- Fork that holds a pivot pin of a spacecraft's control flap. The same piece anchors the rear of the flap's actuator.
- Datum: pin axis. The pin is 15.8 mm in diameter, and its head and clip sit 28.2 mm apart.
- Between the cheeks swings an eye of 14 mm radius, with a bush 12 mm wide. A hot flap runs up to 700 K above the structure and grows sideways.
- Mounting face: flat aluminium plate, 8 or 10 mm thick, 42 mm from the pin axis. Free plate begins 18 mm to one side of the pin and ends 80 mm from it. Screws can be reached only from behind the plate.
- Two forks on one flap stand 200 mm apart and must line up.
- Peak load at a flap hinge: 4.6 kN pulling straight off the plate, with 1.6 kN along it toward the free side. At an actuator: 7.3 kN pushing straight onto the plate.
- 144 a year.

Heat from the flap arrives through the pin, so this is titanium grade 2, milled from a block and slotted with a side cutter.

The slot is 14 mm wide, 2 mm more than the bush. At 700 K the hinges spread by 200 × 700 × 0.000009 = 1.3 mm. A slot of 13 mm is 0.3 mm too narrow for that: it is enough only to about 550 K, and above that the eyes bind between the cheeks. The 14 mm slot leaves 0.7 mm for the bush's own growth and for setting the forks; the hinges are still to be tested hot. Two cheeks of 7 mm remain. Round the 16 mm hole the eye has 6 mm of wall: 7,300 / (2 × 7 × 12) = 43 MPa.

The foot is 12 mm thick and reaches from 20 to 70 mm off the pin line. Two M8 threads, at 34 and 58 mm, take screws from behind. A hinge's load pries about the far edge and puts (4,600 × 70 + 1,600 × 42) × 36 / (36² + 12²) = 9.7 kN on the nearer screw, which an M8 carries.

Screws in clearance holes can't line up two hinges, so two 3 mm dowel holes, 20 mm apart, fix the place.

CAD program (build123d, mm):

```python
"""Clevis."""

import math
from build123d import *

SIDES = (1, -1)  # to either side of the foot's middle
LEAD_IN = 0.5
AFT_X = 170
HINGE_X = 128
LUG_R = 14
PIN_D = 16
FORK_W = 28
FORK_GAP = 14  # the bush's 12, and 2 for the hot flap's growth
CLEVIS_REACH, CLEVIS_FOOT, CLEVIS_SPAN, CLEVIS_BOLTS = AFT_X - HINGE_X, 12, (20, 70), (34, 58)
DOWEL_D = 3
DOWEL_HOLE = 10
DOWEL_PITCH = 20


def polar(r, angle):
    return r * math.cos(math.radians(angle)), r * math.sin(math.radians(angle))


FLIP = Rot(180, 0, 0)
CLEVIS_DOWELS = [Pos(CLEVIS_REACH, s * DOWEL_PITCH / 2, sum(CLEVIS_BOLTS) / 2) * Rot(0, 90, 0) for s in SIDES]


def tangent(point, centre, radius, side):
    """Where a line from point touches the circle."""
    reach = Vector(*point) - Vector(*centre)
    way = polar(radius, math.degrees(math.atan2(reach.Y, reach.X) + side * math.acos(radius / reach.length)))
    return centre[0] + way[0], centre[1] + way[1]


TOP = (Align.CENTER, Align.CENTER, Align.MAX)


def clevis_outline():
    low, high = CLEVIS_SPAN
    root = CLEVIS_REACH - CLEVIS_FOOT
    below, above = tangent((CLEVIS_REACH, low), (0, 0), LUG_R, -1), tangent((root, high), (0, 0), LUG_R, 1)
    with BuildSketch() as outline:
        with BuildLine():
            Polyline(below, (CLEVIS_REACH, low), (CLEVIS_REACH, high), (root, high), above)
            ThreePointArc(above, polar(LUG_R, 230), below)
        make_face()
    return outline.sketch


def fork(outline, slot_end):
    """A fork round a pin along Z, slotted from its nose as far as slot_end on X."""
    with BuildPart() as block:
        extrude(outline, FORK_W / 2, both=True)
        with Locations((slot_end, 0)):
            Box(100, 200, FORK_GAP, align=(Align.MAX, Align.CENTER, Align.CENTER), mode=Mode.SUBTRACT)
        with Locations(Pos(0, 0, FORK_W / 2), FLIP * Pos(0, 0, FORK_W / 2)):
            CounterSinkHole(PIN_D / 2, PIN_D / 2 + LEAD_IN, counter_sink_angle=90)
    return block.part


with BuildPart() as clevis:
    add(fork(clevis_outline(), CLEVIS_REACH - CLEVIS_FOOT))
    with Locations(*[Pos(CLEVIS_REACH, y) * Rot(0, 90, 0) for y in CLEVIS_BOLTS]):
        Cylinder(4, CLEVIS_FOOT, align=TOP, mode=Mode.SUBTRACT)
    with Locations(*[Rot(-90, 0, 0) * dowel for dowel in CLEVIS_DOWELS]):  # they bring a flap's two hinges into line
        Cylinder(DOWEL_D / 2, DOWEL_HOLE, align=TOP, mode=Mode.SUBTRACT)

result = clevis.part
```
